We need the fixed lower column of a floor-standing lift arm, 300 a year, for indoor use. Heights are from the top of its base plate, to which it is welded with six gussets 560 mm high. At 1,456 mm it meets a turned steel head, 298.45 mm outside, whose 276 mm backing lip reaches 8 mm down inside the column for a butt weld. It carries 9.9 kN m of bending from any side and about 5 kN downward, and its top may lean no more than 1 mm per metre. A mains cable and an air hose enter at 831 mm, 90° apart, each through a pad whose rubber grommet stands 42 mm across behind it. An M4 earth screw sits 115 mm below the mains entry.

Bending can come from any side, so a round tube suits, and the head fixes its outside at 298.45 mm. Lean decides the wall. With 9.5 mm, I is 90 × 10⁶ mm⁴ and the top leans 9.9 × 10⁶ × 1,456 / (210,000 × 90 × 10⁶) = 0.76 mm per metre, before the gussets help.

Stress is low: about 20 MPa on the section through the cable holes, and perhaps three times that at a hole's edge. S355 seamless tube is therefore ample, and it welds well to plate and head.

The wall leaves a 279.4 mm bore, so the 276 mm lip enters raw tube of nominal size with 1.7 mm to spare all round. Mill tolerances can use that up: 1% off the outside and 12.5% more wall leave 298.45 − 2.98 − 2 × 10.72 = 274.0 mm. So the bore is gauged at the top end, and where it is under 276.5 mm its first 10 mm are bored to 277 mm. The tube is sawn square to 1,456 mm. Two 50 mm holes clear the backs of the grommets, and one M4 thread takes the earth screw. Everything else is welded on, so sawing, drilling and tapping finish the piece, unless its bore is tight.

CAD program (build123d, mm):

```python
"""Pillar."""

import math
from types import SimpleNamespace as Sizes
from build123d import *

PLATE_19 = 19.05
PILLAR_D = 298.45
PILLAR_WALL = 9.525
BAND_Z = 1555
BAND_SEAT = Sizes(d=299, tight=0.09, collar=303, collar_h=6, land=80)  # land: from the butt weld up to the track that the head carries for the arm's rollers
PILLAR_HEAD_Z = BAND_Z - BAND_SEAT.land
PILLAR_L = PILLAR_HEAD_Z - PLATE_19
PAD_Z = 850
ISOLATOR_TURN, VALVE_TURN, PILLAR_WAY = 171, 81, 50
EARTH_DROP = 115  # the pillar's earth screw, below the mains entry, which the isolator covers
DOWN = (Align.CENTER, Align.CENTER, Align.MAX)


def polar(radius, degrees):
    return radius * math.cos(math.radians(degrees)), radius * math.sin(math.radians(degrees))


def radial(radius, degrees, z):
    """A plane on a round wall: z points outward, y up."""
    return Plane((*polar(radius, degrees), z), x_dir=(*polar(1, degrees + 90), 0), z_dir=(*polar(1, degrees), 0))


def half_section(outside, inside=()):
    """Half of a turned piece, from steps (diameter, from, to) less bores of the same form."""
    with BuildSketch(Plane.XZ) as sketch:
        for steps, mode in ((outside, Mode.ADD), (inside, Mode.SUBTRACT)):
            for d, z0, z1 in steps:
                with Locations((0, z0)):
                    Rectangle(d / 2, z1 - z0, align=Align.MIN, mode=mode)
    return sketch.sketch


def drilled(places, d, depth):
    with Locations(*places):
        Cylinder(d / 2, depth, align=DOWN, mode=Mode.SUBTRACT)


PILLAR_HOLES = [radial(PILLAR_D / 2, turn, PAD_Z - PLATE_19) for turn in (ISOLATOR_TURN, VALVE_TURN)]
PILLAR_EARTH = radial(PILLAR_D / 2, ISOLATOR_TURN, PAD_Z - EARTH_DROP - PLATE_19)

with BuildPart() as pillar:
    revolve(half_section([(PILLAR_D, 0, PILLAR_L)], [(PILLAR_D - 2 * PILLAR_WALL, 0, PILLAR_L)]))
    drilled(PILLAR_HOLES, PILLAR_WAY, 2 * PILLAR_WALL)
    drilled([PILLAR_EARTH], 4, 2 * PILLAR_WALL)

result = pillar.part
```
